The heater's two leads come out through the floor of an earthed steel tray in a tube furnace. This part insulates them there and carries their clamps. Positions are from the midpoint between its two studs.

- Studs: M4 at ±18 mm, standing 11 mm out of the tray.
- Leads: 2 mm wire at ±38.3 mm, 7 mm to one side of the stud line.
- Clamps: live steel blocks, 30 × 10 × 10 mm, lying across the stud line at ±38.3 mm. An M3 screw from the tray's side, on the stud line, holds each; its head, 5.6 × 2.4 mm, is live too. The clamps must not turn while screws are tightened.
- Tray: 1 mm thick, with an opening of 19 × 12 mm round each lead and screw. The fibre behind it is cut away to the same outline, 10 mm deep.
- 220 V, 6.8 A; about 230 °C (estimate).
- Quantity: 600 a year.

Plastics are doubtful at 230 °C beside mains voltage, so the bar is steatite, pressed and fired. All its holes and raised parts lie along the pressing direction.

The plate is 102 × 30 × 5 mm and keeps the clamps 5 mm off the earthed tray. From a clamp to the nearest stud's nut there are about 11 mm.

Two oblong bushes, 18 × 11 mm, reach 6 mm through the tray's openings with 0.5 mm to spare. Each has a 3.5 mm hole for the lead and a 6.5 mm well that hides the clamp screw's head. The shortest way along a bush's surface is from the lead's hole to the tray: 3.75 mm over the bush's end and 5 mm down outside, so about 9 mm.

A pair of cheeks, 5 mm high, stands beside each clamp with 0.5 mm of play and stops it from turning. The stud holes are 5 mm for M4, because fired parts vary in size.

The model, in CadQuery:

```python
"""Terminal bar. The tray's outer face lies on z = 0, and z points away from the tray."""

import math
import cadquery as cq


def polar(radius, angle):
    return radius * math.cos(math.radians(angle)), radius * math.sin(math.radians(angle))


SIDES = (-1, 1)
LOOSE_HOLE = 5  # for M4, as fired pieces stray
BLOCK_L = 250
ROW_ANGLES = (-57, -30, 30, 57)
ROW_R = 51
COIL_WIRE, COIL_D, COIL_PITCH, COIL_TURNS = 1.2, 11.2, 2.5, 88  # eight in series: 24.8 m, 32.2 ohm, 1500 W cold and 1450 W hot at 220 V
COIL_L, COIL_BORE = COIL_PITCH * COIL_TURNS, COIL_D - COIL_WIRE
ROD_D = 2
ROD_LAP = 8
ROD_OFF = (COIL_BORE - ROD_D) / 2
ROD_X = BLOCK_L / 2 + 3
ROD_LEG = ROD_X - COIL_L / 2 + ROD_LAP
OUTER_LAP_Y = polar(ROW_R, ROW_ANGLES[-1] - 90)[0] - ROD_OFF
LEAD_SKEW = 1.5  # each lead veers off its coil's line, to pass the alumina rod that the coil hangs on
LEAD_Y = OUTER_LAP_Y - polar(ROD_LEG - ROD_LAP, LEAD_SKEW)[1]
BAR_L, BAR_W, BAR_T, BAR_R, BAR_STUD_Y = 102, 30, 5, 4, 18
BUSH_D = 11
BUSH_H = 6
BUSH_BORE = 3.5
BUSH_WELL = 6.5
CHEEK = (14, 3, 5)  # each lead clamp stands between two
LEAD_CLAMP = (30, 10, 10)
LEAD_OFF = 7
BAR_BUSHES = [(0, s * LEAD_Y) for s in SIDES]
BAR_HOLES = [(0, s * BAR_STUD_Y) for s in SIDES]
LEAD_SEATS = [(x - LEAD_OFF, y) for x, y in BAR_BUSHES]
CHEEK_OFF = (LEAD_CLAMP[1] + CHEEK[1] + 1) / 2

bar = (
    cq.Workplane("XY")
    .rect(BAR_W, BAR_L)
    .extrude(BAR_T)
    .edges("|Z")
    .fillet(BAR_R)
)

# Round each lead and the screw of its clamp.
bushes = (
    cq.Workplane("XY")
    .pushPoints([(x - LEAD_OFF / 2, y) for x, y in BAR_BUSHES])
    .slot2D(LEAD_OFF + BUSH_D, BUSH_D)
    .extrude(-BUSH_H)
)

cheeks = (
    cq.Workplane("XY", origin=(0, 0, BAR_T))
    .pushPoints([(x, y + s * CHEEK_OFF) for x, y in BAR_BUSHES for s in SIDES])
    .box(*CHEEK, centered=(True, True, False))
)

wells = cq.Workplane("XY").pushPoints(BAR_BUSHES).circle(BUSH_WELL / 2).extrude(-BUSH_H)

result = (
    bar.union(bushes)
    .union(cheeks)
    .cut(wells)
    .copyWorkplane(cq.Workplane("XY", origin=(0, 0, BAR_T)))
    .pushPoints(LEAD_SEATS + BAR_BUSHES)
    .hole(BUSH_BORE)
    .pushPoints(BAR_HOLES)
    .hole(LOOSE_HOLE)
)
```
